Design the hood over the terminals behind a robot's turret. Heights are from the terminal panel's mounting centre, distances rearward from the swivel axis.

- Turret: a drum of 480 mm diameter. Its foot flange, 536 mm across, has its top 127 below. Screw heads 18 mm wide stand on it at 218 rearward, 126 to each side.
- Terminal panel: bare galvanised steel, earthed, 294 mm wide; rear face at 250, from 68 above to 120 below, 2 mm gaps for seals. Terminals stand 62 mm off it and carry 200 V.
- Flat end plates are welded on, their inner faces 294 mm apart. Two M5 screws through each hold the hood to the panel's folded sides.
- Access to the terminals without removing the hood: a lid of 276 × 108 mm, centred 14 above, with six M5 screws at 0 and ±126 sideways, ±46 vertically.
- Rear outlets 90 below: M32 glands at ±96, M36 at ±32.
- Spatter, dripping water. 300 a year.

With its ends closed by separate plates, the hood itself is a simple U: one strip of 2 mm DC01, laser-cut and folded twice. It is powder-coated after welding.

The panel is as wide as the 294 mm that the brief puts between the end plates, which would leave no play for the coating and the folding tolerance. So the strip is cut 295 mm wide, and the plates stand 1 mm further apart than the brief has them. A coat of 0.1 mm on each plate takes 0.2 mm of that, and 0.8 mm is left for the folds; the M5 screws then draw the plates in against the panel.

All-over coating would insulate the hood from the earthed panel, so that a chafed 200 V cable could make it live. The end plates are therefore masked on the inside, in a 20 mm circle round each of their four screw holes, to bear on the panel's bare zinc. The bare steel is greased at assembly, as it would rust.

The rear face stands at 335 mm, which leaves 83 mm in front of the panel: the terminals' 62 mm and 21 mm for fingers and wires. Top and bottom lie 196 mm apart, set 26 mm low so that the outlets fit under the lid and the floor still clears the flange by 3 mm.

The roof reaches toward the turret and is cut to a 244 mm radius, so that it follows the drum with a 4 mm gap. The floor stops at 240 mm from the axis, short of the flange's screw heads; the same cut takes its middle back to 244 mm, clear of the drum.

The opening of 230 × 76 mm leaves a rim for the lid. Six 6.4 mm holes take clinch nuts for its screws. The gland holes are 0.5 mm over their threads.

CAD program (FreeCAD, mm):

```python
"""Cable box."""

import FreeCAD as App
import Part
from FreeCAD import Vector

SHEET, SHEET_R = 2, 2
PY = Vector(0, 1, 0)
PZ = Vector(0, 0, 1)


def grid(xs, ys):
    return [(x, y) for x in xs for y in ys]


def both(size):
    return (-size, size)


def flipped(points):
    """The same pattern, seen from the other side."""
    return [(x, -y) for x, y in points]


SOCKET_PLAY = 0.5
TURRET_D = 480
BOX_W = 299  # over the end plates, between which the 294 mm panel has 1 mm of play
BOX_SEAT = 203
REAR_BOX_DEPTH = 130
REAR_BOX_H = 196
REAR_BOX_DROP = 26
BOX_FLOOR_L = 95
HATCH = (230, 76)
HATCH_Y = 14
HATCH_SCREWS = grid((-126, 0, 126), both(46))
OUTLET_THREAD = 36
REAR_GLANDS = {32: grid(both(96), (-90,)), OUTLET_THREAD: grid(both(32), (-90,))}  # for the shoulder motors' cables, and for the wrist's conduits
BOX_REACH = 196
BOX_DRUM_D = TURRET_D + 8
CLINCH_NUT_HOLE = 6.4


def boss(base, d, height, normal=PZ):
    return Part.makeCylinder(d / 2, height, base, normal)


def block(xs, ys, zs):
    return Part.makeBox(xs[1] - xs[0], ys[1] - ys[0], zs[1] - zs[0], Vector(xs[0], ys[0], zs[0]))


def trough(length, y, across, zs, radius):
    """A block along x, centred on y, with its two lower edges rounded."""
    shape = block(both(length / 2), (y - across / 2, y + across / 2), zs)
    middle = (zs[0] + zs[1]) / 2
    edges = [e for e in shape.Edges if e.BoundBox.XLength > 1 and e.CenterOfMass.z < middle]
    return shape.makeFillet(radius, edges)


def channel(y, across, depth, length):
    """Sheet folded up on two sides, with the bends along x."""
    outside = trough(length, y, across, (0, depth), SHEET + SHEET_R)
    inside = trough(length + 2, y, across - 2 * SHEET, (SHEET, depth + 1), SHEET_R)
    return outside.cut(inside)


def window(y, size, radius, depth):
    shape = block(both(size[0] / 2), (y - size[1] / 2, y + size[1] / 2), (0, depth))
    return shape.makeFillet(radius, [e for e in shape.Edges if e.BoundBox.ZLength > depth / 2])


def drum(depth, height):
    """z points at the turret, whose drum a box's upper and lower flanges follow."""
    return boss(Vector(0, -height, BOX_SEAT + depth + SHEET), BOX_DRUM_D, 2 * height, PY)


REAR_BOX_REACH = BOX_SEAT + REAR_BOX_DEPTH + SHEET - BOX_REACH
BOX_INSIDE = BOX_W - 2 * SHEET


def make_cable_box():
    """The hood, y down from the panel's mounting centre, and z from the hood's rear face toward the turret; with its two end plates welded on it slides over the panel."""
    box = channel(REAR_BOX_DROP, REAR_BOX_H, REAR_BOX_REACH, BOX_INSIDE)
    box = box.cut(drum(REAR_BOX_DEPTH, REAR_BOX_H))
    box = box.cut(block(both(BOX_W / 2), (REAR_BOX_DROP, REAR_BOX_H), (BOX_FLOOR_L, REAR_BOX_REACH)))
    openings = [window(-HATCH_Y, HATCH, 6, SHEET)]
    openings += [boss(Vector(x, y - HATCH_Y, 0), CLINCH_NUT_HOLE, SHEET) for x, y in HATCH_SCREWS]
    for d, points in REAR_GLANDS.items():
        openings += [boss(Vector(x, y, 0), d + SOCKET_PLAY, SHEET) for x, y in flipped(points)]
    return box.cut(openings).removeSplitter()


# Powder-coated after welding, but masked inside the end plates round their screw holes, which earth the hood
result = make_cable_box()
Part.show(result)
```
